- Takes the screws that hold a hinge to a plastic lid, from behind the plastic.
- The lid is polycarbonate, 3 mm thick. The hinge's leaf, 240 mm long and 3 mm thick, lies on its outer face.
- Two M4 screws pass through leaf and lid, 226 mm apart, on a line 13 mm from the hinge's axis. The leaf ends 6 mm beyond that line.
- Datum for the room inside: the line of screws. The lid's front, folded down, has its inner face 12 mm away, with an inside bend radius of 5 mm. On the other side 14 mm are free.
- The hinge holds the lid at any angle by a friction of 0.4 N m, which the screws feel at every opening.
- The plastic must not crack under the screws, and nobody can hold nuts there while the lid is fitted.
- One per machine, 300 a year.

Loose nuts would press on two small spots of the polycarbonate, and would have to be held. One steel strip with both threads spreads each screw's clamping over its width and some 20 mm of its length, and can't turn.

It is S235 plate, 240 x 14 x 4.76 mm, laser cut, tapped and zinc plated. The length matches the hinge's leaf. The width follows from the lid's fold: from the screws to the start of the bend there are 12 - 5 = 7 mm, so a centred strip can be 14 wide and still lie flat. The corners are rounded by 2.

A plain blank couldn't take the screws. So the strip has two holes of 3.3 mm right through, tapped M4, on its middle line and 113 mm to either side of its centre, which makes the screws' 226 mm.

The thickness gives each M4 screw 4.76/0.7 = 6.8 turns. The hinge's friction levers the leaf over its edge, 6 mm from the screws: 0.4/0.006 = 67 N, or about 33 N a screw, which is little for such a thread.

The part in FreeCAD (millimetres):

```python
"""Nut strip. Takes the hinge's screws behind the plastic flap."""

import FreeCAD as App
import Part
from FreeCAD import Vector

T5 = 4.76
FLAP_HINGE_L = 240
HINGE_SCREWS = 226  # between the two screws
M4_CORE = 3.3

strip = Part.makeBox(FLAP_HINGE_L, 14, T5, Vector(-FLAP_HINGE_L / 2, -7, -T5))
corners = [e for e in strip.Edges if e.BoundBox.ZLength > T5 / 2]
strip = strip.makeFillet(2, corners)
for x in (-HINGE_SCREWS / 2, HINGE_SCREWS / 2):  # tapped M4 right through
    strip = strip.cut(Part.makeCylinder(M4_CORE / 2, T5 + 2, Vector(x, 0, -T5 - 1)))

result = strip
Part.show(result)
```
